This piece holds the battery in the bow of a model submarine, and must pull out by hand, without tools. Quantity: one. It stays dry.

Datum: the hull's shoulder on its axis; z forward, y up; mm.

- Neck: bore 26, from z = -3 to 13.
- Pack: three 10.5 cells, 17 long, two below and one above, from z = -3. Foam pushes it and the board forward with about 2 N.
- Circuit board: 23 diameter, cut off flat at y = -8.2 along its foot, 0.8 thick, front face at z = 16.8.
- Behind the pack stands an upright tube, 16 diameter, centred at z = -13.
- Charging header: 5.9 wide, 4.5 high, 6 long, centred at y = 7, from z = 28.5. Fingers must reach its plug.
- Downward LED: 3 lens, 3.8 flange, at z = 25, y = -8.6.
- Screw-on dome: thread crests 30.4 diameter; inside, a 28.6 bore at z = 14.6 to 15.4, widening to 32.4 at z = 19.4.

Snap arms that are flexed at every battery change need a tough plastic, so this is PA12, printed in powder.

A sleeve of 25.6 mm slides in the neck, and a 30 mm flange stops on the neck's end and still passes the dome's thread. Two arms, 6 mm wide and 1.1 mm thick, reach through and catch behind the neck with 0.7 mm barbs. Cut from the round sleeve, they are curved in section, and their inner corners lie 0.82 mm from the neutral axis. Bent over about 9 mm, they strain there by 3 × 0.82 × 0.7 / 81 = 2.1%. The barbs' 60° faces let go at a pull, which I estimate at 10 to 22 N, well over the foam's 2 N.

A ledge stops the board. Two ribs under the lower cells carry the pack, and run aft to straddle the upright tube.

The front is a 28 mm ball with a 1 mm wall, which clears the dome's 28.6 mm bore. Its 20 mm mouth lets the header stand 1.7 mm proud. Seats for header and lamp grow from the ball's wall.

CAD program (build123d, mm):

```python
"""Ball socket. Its z points to the bow, and its y is up. Two arms snap behind the neck and let go at a pull, once the dome is off;
two ribs carry the pack and straddle the upright tube."""

import math
from build123d import *

GLUE, SLIDE = 0.3, 0.4  # play on a diameter that epoxy fills, and on a printed piece that slides
BASE = (Align.CENTER, Align.CENTER, Align.MIN)
TOP = (Align.CENTER, Align.CENTER, Align.MAX)
SIDES = (-1, 1)  # starboard, port


def tan(degrees):
    return math.tan(math.radians(degrees))


MOUTH_L = 3
DUCT_X = -13
DUCT_D = 16
LED3 = (3, 3.8, 5.2)  # 3 mm LED
LED_FLANGE = 1
NECK_L = 13
NECK_BORE = 26
BULB_D, BULB_X, BULB_WALL = 28, 23, 1  # the dome's rib passes over it
BULB_MOUTH_D, FLANGE_D, FLANGE_T = 20, 30, 1.2  # the crests of the dome's thread pass over the flange
SOCKET_BORE, LEDGE = 23.4, 0.7
SNAP_W, SNAP_L, SNAP_BARB, SNAP_HEAD_L, SNAP_SLIT, SNAP_RAMP = 6, 8.5, 0.7, 2.5, 0.8, 60  # lets go at 10 to 22 N, against 2 N from the pads
RIB_Y, RIB_T, RIB_H, RIB_Z, RIB_END_X = 5.2, 1.2, 2.4, -8.5, -6.2
PACK_L = 17
PAD_FITTED = 2
PACK_X = DUCT_X + DUCT_D / 2 + PAD_FITTED
POWER_X = PACK_X + PACK_L + PAD_FITTED
BOARD_T = 0.8
DOWN_LAMP_X, DOWN_LAMP_Z = 25, -8.6
CHARGE_W = 5.9
CHARGE_H = 4.5
CHARGE_L = 6
CHARGE_PITCH = 2
CHARGE_TAIL = 3.4
CHARGE_X, CHARGE_Z, CHARGE_SEAT_L, CHARGE_SEAT_WALL = 28.5, 7, 3, 1.2  # it stands out of the mouth, where fingers reach the plug

sleeve_r, bore_r, bulb_r, mouth_r = (NECK_BORE - SLIDE) / 2, SOCKET_BORE / 2, BULB_D / 2, BULB_MOUTH_D / 2
ledge, barb_r, inner_r = POWER_X + BOARD_T, NECK_BORE / 2 + SNAP_BARB, BULB_D / 2 - BULB_WALL
catch, crest = -MOUTH_L + SLIDE / 2 / tan(SNAP_RAMP), -MOUTH_L - SNAP_BARB / tan(SNAP_RAMP)
tip, inner_tip = (BULB_X + math.sqrt(r ** 2 - mouth_r ** 2) for r in (bulb_r, inner_r))
with BuildPart() as socket:
    with BuildSketch(Plane.XZ):
        with BuildLine():
            Polyline((inner_r, BULB_X), (inner_r, ledge + 1), (bore_r - LEDGE, ledge + 1),
                     (bore_r - LEDGE, ledge), (bore_r, ledge), (bore_r, catch - SNAP_HEAD_L), (sleeve_r - 0.3, catch - SNAP_HEAD_L),
                     (barb_r, crest - 0.4), (barb_r, crest), (sleeve_r, catch), (sleeve_r, NECK_L), (FLANGE_D / 2, NECK_L),
                     (FLANGE_D / 2, NECK_L + FLANGE_T), (bulb_r, NECK_L + FLANGE_T), (bulb_r, BULB_X))
            RadiusArc((bulb_r, BULB_X), (mouth_r, tip), -bulb_r)
            Line((mouth_r, tip), (mouth_r, inner_tip))
            RadiusArc((mouth_r, inner_tip), (inner_r, BULB_X), inner_r)
        make_face()
    revolve(axis=Axis.Z)
    with BuildSketch(Plane.XY.offset(1 - MOUTH_L)):  # only the arms reach past the neck
        Circle(bulb_r)
        Rectangle(BULB_D, SNAP_W, mode=Mode.SUBTRACT)
    extrude(amount=-2 * SNAP_HEAD_L, mode=Mode.SUBTRACT)
    with Locations([(0, way * (SNAP_W + SNAP_SLIT) / 2, catch) for way in SIDES]):
        Box(BULB_D, SNAP_SLIT, SNAP_L, align=BASE, mode=Mode.SUBTRACT)
    with BuildSketch(Plane.XY.offset(RIB_END_X)):
        with Locations([(side * RIB_Y, RIB_Z) for side in SIDES]):
            Rectangle(RIB_T, RIB_H, align=(Align.CENTER, Align.MAX))
    extrude(amount=ledge - RIB_END_X)
    with Locations(Plane((0, DOWN_LAMP_Z - LED_FLANGE, DOWN_LAMP_X), z_dir=(0, -1, 0))):
        Cylinder(LED3[1] / 2 + 0.6, inner_r + DOWN_LAMP_Z - LED_FLANGE + 0.1, align=BASE)
        Cylinder((LED3[0] + GLUE) / 2, LED3[2], align=BASE, mode=Mode.SUBTRACT)
    with BuildPart():  # seat of the charging socket, grown from the bulb's wall
        with Locations((0, CHARGE_Z - CHARGE_H / 2 - CHARGE_SEAT_WALL, CHARGE_X - CHARGE_SEAT_WALL)):
            Box(CHARGE_W + 2 * CHARGE_SEAT_WALL, bulb_r, CHARGE_SEAT_WALL + CHARGE_SEAT_L, align=(Align.CENTER, Align.MIN, Align.MIN))
        with Locations((0, 0, BULB_X)):
            Sphere(bulb_r - BULB_WALL / 2, mode=Mode.INTERSECT)
    with Locations((0, CHARGE_Z, CHARGE_X)):
        Box(CHARGE_W + GLUE, CHARGE_H + GLUE, CHARGE_L, align=BASE, mode=Mode.SUBTRACT)
        Box(2 * CHARGE_PITCH, CHARGE_PITCH, CHARGE_TAIL, align=TOP, mode=Mode.SUBTRACT)

result = socket.part
```
